This part carries the small gear motor that raises and lowers a cutting torch. From the motor's axis, two posts 12 mm in diameter stand 32 mm to either side, each with an M5 screw down its middle; the part lies on their flat tops. The motor stands on the part, shaft down. It is 37 mm in diameter, with a centring boss 12 mm across and 3 mm long, and four M3 threads 6 mm deep on a 31 mm circle. A 20 mm coupling turns below, its top 4 mm under the post tops. The motor weighs 0.43 kg and gives 0.3 N m. Fifty are needed a year, for a place just above the lift's spark covers.

Forces are small: 0.3 N m over posts 64 mm apart is 4.7 N at each. The plate's shape therefore comes from its holes. A disc of 43 mm carries the motor with a 3 mm margin, and a 20 mm wide bar with round ends reaches out to the posts.

Thickness is 4 mm. The motor's 3 mm boss stays within it, and M3 x 8 screws from below take 4 mm of the 6 mm thread. Their heads hang 3 mm down, inside the 4 mm left above the coupling.

The 12.2 mm centre hole locates the boss, so shaft and coupling line up; the post holes are 5.5 mm, and the motor can be shifted slightly before the M5 screws are tightened. I use 6061 for low weight on a moving carriage. The outline is laser cut, the holes are drilled in a jig, and the plate is anodised.

CAD program (build123d, mm):

```python
"""Motor plate."""

import math
from build123d import *

CLEAR = {3: 3.4, 4: 4.5, 5: 5.5, 6: 6.6, 8: 9, 10: 11, 12: 13.5}  # ISO 273 medium


def circle_of(count, d, start=45):
    return [(d / 2 * math.cos(a), d / 2 * math.sin(a)) for a in (math.radians(start + 360 * k / count) for k in range(count))]


SHAFT_X = 32
SHAFTS = [(-SHAFT_X, 0), (SHAFT_X, 0)]
MOTOR_PLATE_T = 4
LIFT_MOTOR_HOLES = circle_of(4, 31)
CUT = Mode.SUBTRACT
MIDDLE = [(0, 0)]


def pierce(d, spots=MIDDLE):
    with Locations(*spots):
        Circle(d / 2, mode=CUT)


with BuildPart() as plate:
    with BuildSketch():
        SlotCenterToCenter(2 * SHAFT_X, 20)
        Circle(21.5)
        pierce(12.2)
        pierce(CLEAR[5], SHAFTS)
        pierce(CLEAR[3], LIFT_MOTOR_HOLES)
    extrude(amount=MOTOR_PLATE_T)

result = plate.part
```
